Each foot of a drone's landing gear is tied to the belly by a straight strut with an eye at both ends. This part is the strut's body between the eyes.

- The eyes' bolts are 296.3 mm apart. Each eye has a neck that ends 17 mm from its bolt, then a shank 11.9 mm across and 16 mm long that enters this part.
- The strut leans 59° from upright.
- Load: a 300 N aircraft lands on two feet at three times its weight, 450 N a foot. If the strut took all of it, that is 450 / cos 59° = 870 N, as push or pull.
- Low mass; it flies on every mission.
- Wet grass and grit.
- 800 a year.

A long, light strut in push and pull wants a tube. Drawn 6061 in 14 x 1 mm is a stock size whose 12 mm bore takes the 11.9 mm shanks with room for a film of adhesive.

The length follows from the eyes: 296.3 less twice 17 gives 262.3 mm, so the cut ends butt on the necks and set the strut's length while the bond cures.

At 870 N the wall sees 870 / 40.8 = 21 MPa. Buckling between the bolts comes at about 6.7 kN, over seven times the load, so nothing thicker is needed. It weighs about 29 g. The only work is two square cuts and deburring; there are no holes to weaken it. Anodising protects it from wet and grit.

The part in FreeCAD (millimetres):

```python
"""Brace tube."""

import math
import FreeCAD as App
import Part
from FreeCAD import Vector

SKID_X = 270
FOOT_D = 27
SKID_Z = FOOT_D / 2
BRACE_D, BRACE_WALL = 14, 1
EYE_NECK = 17
BRACE_TOP = (16, 166)  # x, z
BRACE_SPAN = math.hypot(SKID_X - BRACE_TOP[0], BRACE_TOP[1] - SKID_Z)
outside = BRACE_D
bore = BRACE_D - 2 * BRACE_WALL
height = BRACE_SPAN - 2 * EYE_NECK

piece = Part.makeCylinder(outside / 2, height)
piece = piece.cut(Part.makeCylinder(bore / 2, height))

result = piece
Part.show(result)
```
